Machine builders pull cables and an air hose, 20 mm together, through the middle of a robot joint. This part keeps them off a shaft that spins at 1,694 rpm. It turns with the output, at up to 14 rpm, and carries nothing but the cables' pull.

Depths from the output face:
- Output plate: recess 40 across and 3 deep, then a 27.5 hole; six M2.5 threads on 33, from 12°. The face must stay flush.
- Spinning shaft: bore 30 from 40 to 73, and 34 from there to 123.5.
- Bearing sleeve: 26 bore, 138.7 to 147.7. At 144 and 0° the tip of its radial M2.5 screw stands 12.2 from the axis and must hold the tube, without reaching the cables.
- The joint's rear ends at 147.7.
- It goes in and out from the front, with gear, motor and brake assembled. The rear cover is off then, with the tail bearing that sits on the sleeve from 140.2 to 146.2 and covers its screw.

Make 500 a year.

The room is set by 20 mm of cable inside and a 30 mm spinning bore outside. I make the tube 27 by 23.5: a wall of 1.75, and 1.5 mm of air to the shaft.

It is one piece of 6061-T6, turned from bar while still solid, with the tailstock holding its end, and only then drilled through. A tube with so thin a wall would chatter under the tool. Clear anodising gives the cables a hard surface, and the bore's edges are broken by 0.8 in front and 0.5 at the rear.

The flange, 39.96 across and 3 thick, fills the plate's recess, and six countersunk screws leave its face flat. Nothing behind is wider than 27, so the tube draws out forward, once the rear cover is off and the sleeve's screw and the six flange screws are out.

The last 9 mm step down to 25.96 for the sleeve. A 2.6 cross hole through one wall takes the screw's tip, which stops 0.45 short of the bore.

The model, in CadQuery:

```python
"""Output tube."""

import cadquery as cq

M2_5_CLEAR = 2.9
PILOT_PLAY = 0.04  # H7/g6, off the spigot
LEAD_IN, EDGE = 0.5, 0.3
BORE_D = 23.5
END_Z = 147.7
TUBE_FLANGE_D, TUBE_FLANGE_T, BORE_EDGE = 40, 3, 0.8
TUBE_SCREWS_CIRCLE, TUBE_SCREWS_COUNT, TUBE_SCREWS_START = 33, 6, 12
SINK_M2_5 = 5.5
TUBE_D = 27
TUBE_TAIL_D = 26
TAIL_Z = 140.2
SLEEVE_SCREW_Z = 144
CROSS_HOLE_D = 2.6
SLEEVE_Z = TAIL_Z - 1.5
TUBE_SECTION = [
    (BORE_D, 0, BORE_EDGE), (TUBE_FLANGE_D - PILOT_PLAY, 0, EDGE), (TUBE_FLANGE_D - PILOT_PLAY, TUBE_FLANGE_T, LEAD_IN),
    (TUBE_D, TUBE_FLANGE_T), (TUBE_D, SLEEVE_Z), (TUBE_TAIL_D - PILOT_PLAY, SLEEVE_Z),
    (TUBE_TAIL_D - PILOT_PLAY, END_Z, EDGE), (BORE_D, END_Z, LEAD_IN)]


def corners(section):
    """A half section as (radius, z from its front face), with its chamfers drawn."""
    front = min(point[1] for point in section)
    plain = [cq.Vector(point[0] / 2, point[1] - front) for point in section]
    points = []
    for k, here in enumerate(plain):
        if len(section[k]) == 2:
            points.append(here)
        else:
            points += [here + (other - here).normalized() * section[k][2] for other in (plain[k - 1], plain[(k + 1) % len(plain)])]
    return [(point.x, point.y) for point in points]


tube = (
    cq.Workplane("XZ")
    .polyline(corners(TUBE_SECTION))
    .close()
    .revolve(360, (0, 0, 0), (0, 1, 0))
)

# flange screws, countersunk from the front face
tube = (
    tube.copyWorkplane(cq.Workplane("XY").workplane(invert=True))
    .polarArray(TUBE_SCREWS_CIRCLE / 2, -TUBE_SCREWS_START, 360, TUBE_SCREWS_COUNT)
    .cskHole(M2_5_CLEAR, SINK_M2_5, 90)
)

# radial hole for the sleeve screw, through one wall
tube = (
    tube.copyWorkplane(cq.Workplane("YZ", origin=(TUBE_TAIL_D / 2, 0, SLEEVE_SCREW_Z)))
    .hole(CROSS_HOLE_D, TUBE_TAIL_D - BORE_D)
)

result = tube
```
